The live output of a 3 kW, 13.56 MHz matching box sits in an 80 mm opening of its earthed aluminium base. This part closes the opening from inside and carries the output stud and two chuck sockets.

Datum: the opening's centre on the base's upper face, z up.

- Base: four M4 studs at 53 mm radius, 45 degrees off the x axis, reaching z = 13 mm.
- Output stud: a hexagon, 30 mm across flats and 34 mm over its corners, from z = 2 to 23 mm; above it a 16.08 mm shank to z = 29.3 mm, where a flat copper strap is screwed on. Locate the stud and key it against turning.
- Chuck sockets: M6 bodies 14 mm long, entering from below, heads seated at z = 15 mm. They stand at 29 mm radius, one on the x axis, the other 60 degrees clockwise from above.
- Voltage: 4.7 kV peak RF from stud to base; the sockets ride on the same RF with 1 kV DC added, up to 5.7 kV to the base.
- Air at 5 to 40 C.
- 400 a year.

PTFE loses very little at 13.56 MHz and turns easily from bar, which suits 400 a year without a mould.

The shape is a cup over the opening. Its 80 mm bore matches the base and is 15 mm deep. Away from the sockets, the surface path from the hexagon's corner to the base is 23 mm across the roof and 15 mm down the wall, 38 mm in all, for 4.7 kV. A socket's head, 9.2 mm over its corners, comes within 6.4 mm of the wall, so its own path to the base is 21 mm, for 5.7 kV.

The roof is 14 mm thick, so the sockets' M6 threads engage over their full length. An 8 mm deep hexagonal pocket, 30.2 mm across flats, keys the stud and leaves 6 mm of roof above it. Its corners have a 2.1 mm radius, which a 4 mm cutter can mill and which still clears the stud's corners. The 16 mm hole grips the shank by 0.08 mm.

The top lies at 29 mm, 0.3 mm below the strap, so the strap's screw does not squeeze PTFE, which would creep.

A rim of 120 mm diameter, 6 mm thick, takes the four base studs in 4.5 mm holes.

The model, in OpenSCAD:

```openscad
// Output insulator.

$fn = 180;
eps = 0.01;

CLEAR_4 = 4.5;
OUTPUT_HOLE = 80;
CUP_D = 92;
CUP_H = 29;
CUP_ROOF = 14;
CUP_RIM = 120;
CUP_RIM_T = 6;
CUP_STUDS = 53;
STUD_D = 16;
STUD_FLATS = 30;
POCKET = 8;
POCKET_PLAY = 0.2;
POCKET_R = 2.1;
CONTACT_R = 29;
CONTACT_ANGLES = [0, -60];

module disc(d, z0, z1) {
    translate([0, 0, z0])
        cylinder(d = d, h = z1 - z0);
}

module hole(d) {
    disc(d, -eps, CUP_H + eps);
}

module pocket() {
    flat = (STUD_FLATS + POCKET_PLAY) / 2;
    rotate(90)
        offset(r = POCKET_R)
            circle(r = (flat - POCKET_R) / cos(30), $fn = 6);
}

difference() {
    union() {
        disc(CUP_RIM, 0, CUP_RIM_T);
        disc(CUP_D, 0, CUP_H);
    }
    disc(OUTPUT_HOLE, -eps, CUP_H - CUP_ROOF);

    // keys the stud's hexagon
    translate([0, 0, CUP_H - CUP_ROOF - eps])
        linear_extrude(POCKET + eps)
            pocket();
    hole(STUD_D);

    for (a = [45 : 90 : 315])
        rotate(a)
            translate([CUP_STUDS, 0, 0])
                hole(CLEAR_4);

    for (a = CONTACT_ANGLES)
        rotate(a)
            translate([CONTACT_R, 0, 0])
                hole(6);
}
```
